- Holds a transformer coil centred on its core limb, and backs it during a short circuit.
- Datum: the limb's side face, flat and 108 wide.
- Parallel to it, 4 mm away, is the inside of the coil's paper tube. The tube is flat over a width of 80 there, then curves in toward the limb, to 3 mm from its corners.
- Coil and tube are 540 high.
- The part is pushed down from above into the finished gap, after the coil is on.
- At the crest of a fault the winding presses inward with about 3.5 MPa over the 80 mm flat.
- Must not conduct; lies in oil at up to 100 °C, after drying in an oven.
- 1200 a year.

The gap fixes the thickness at 4. Within the tube's 80 mm flat I make the strip 60 wide, which leaves 10 at each side before the curve, so an edge never rides up on it. It runs the full 540 of the tube, so no height of the winding is left unbacked.

In a fault the strip takes the load of the whole flat: 3.5 x 80 / 60 = 4.7 MPa. Densified wood carries that easily, insulates, and stands hot oil and the drying oven.

Going in from above, a square end would catch on the tube's paper. The lower end is therefore bevelled at 45° on the tube's side, down to an edge, while the back stays flat against the limb. The strip is sawn from board, with the bevel as one more saw cut.

CAD program (build123d, mm):

```python
"""Side wedge."""

from build123d import *

PACKETS = ((200, 108), (190, 148), (180, 171), (165, 196), (150, 215), (130, 234), (100, 255))  # width of strip, depth of stack
LIMB_W = PACKETS[0][0]
TUBE_R = (104, 106)
SIDE_WEDGE = (60, TUBE_R[0] - LIMB_W / 2)
COIL_H = 540


def outline(points):
    with BuildSketch() as sketch:
        with BuildLine():
            Polyline(*points, close=True)
        make_face()
    return sketch.sketch


def wedge(width, thickness):
    """Its back lies on y = 0; the bevelled end leads it in."""
    section = Plane.YZ * outline([(0, 0), (thickness, thickness), (thickness, COIL_H), (0, COIL_H)])
    with BuildPart() as strip:
        extrude(section, width / 2, both=True)
    return strip.part


result = wedge(*SIDE_WEDGE)
```
